A stone router's welded steel bed stands on three pairs of legs. The middle pair needs a crosspiece low down, so that the legs don't spread or rack.

- The legs are 101.6 mm square tubes with 9.5 mm corner radii. Their facing sides are 1,278.4 mm apart.
- The crosspiece's centre line is 243 mm above the floor and in line with the middle of both legs. The legs' tops are welded to the bed's frame, 542 mm above the floor.
- Sideways thrust when the machine's carriage runs into its end stop: 6,500 N, all taken here.
- Someone will stand on it: 1,000 N at mid-length.
- It is welded to the legs all round, and the whole bed then goes through a stress-relief furnace at about 580 °C.
- Nothing is screwed to it.
- 20 a year.

The loads are small, so the joint and the furnace decide more than strength does. I use 76.2 mm square S235 tube with a 3.175 mm wall, sawn to 1,278.4 mm. The flat of each leg is 101.6 − 2 × 9.5 = 82.6 mm wide, which leaves 3.2 mm for a weld fillet on each side of the tube.

A person at mid-length gives 1,000 × 1,278 / 4 = 320 N m, or about 16 MPa. As plain compression the thrust adds 7 MPa. It also racks the legs, with 3,250 N at each foot. Even if the crosspiece alone resisted that over the full 542 mm up to the frame, its ends would bend with 3,250 × 0.542 = 1,760 N m, or 88 MPa. All three together make 111 MPa, under half of the steel's 235 MPa. With no threads to hold, the wall can stay thin.

The welds close both ends. Heated to 580 °C, trapped air would reach about 0.19 MPa above the air outside and push on flat walls that are then soft. A 5 mm hole in the underside, at mid-length, lets it out, and dust doesn't fall in. Apart from that hole the piece is one saw length with square ends.

The part in FreeCAD (millimetres):

```python
"""Middle tie."""

import FreeCAD as App
import Part
from FreeCAD import Vector

UP = Vector(0, 0, 1)
TUBE = 76.2
LEG = 101.6
TUBE_R = 9.5
THIN_WALL = 3.175
VENT_D = 5  # in the underside of each tube that the welds close
MIDDLE_LEG_X = 690


def vent(h, wall):
    """The hole in the underside of a tube this high that lets its air out during welding and stress relief."""
    return Part.makeCylinder(VENT_D / 2, wall, Vector(0, 0, -h / 2), UP)


def rounded_bar(w, h, length, radius):
    """A bar along x with rounded long edges, centred on the origin."""
    bar = Part.makeBox(length, w, h, Vector(-length / 2, -w / 2, -h / 2))
    long_edges = [e for e in bar.Edges if abs(e.CenterOfMass.x) < 0.001]
    return bar.makeFillet(radius, long_edges)


def tube(w, h, length, *holes, wall):
    """A length of rectangular tube, centred on the origin."""
    part = rounded_bar(w, h, length, TUBE_R)
    part = part.cut(rounded_bar(w - 2 * wall, h - 2 * wall, length, TUBE_R - wall))
    for hole in holes:
        part = part.cut(hole)
    return part


THIN_TUBE_VENT = vent(TUBE, THIN_WALL)

result = tube(TUBE, TUBE, 2 * MIDDLE_LEG_X - LEG, THIN_TUBE_VENT, wall=THIN_WALL)
Part.show(result)
```
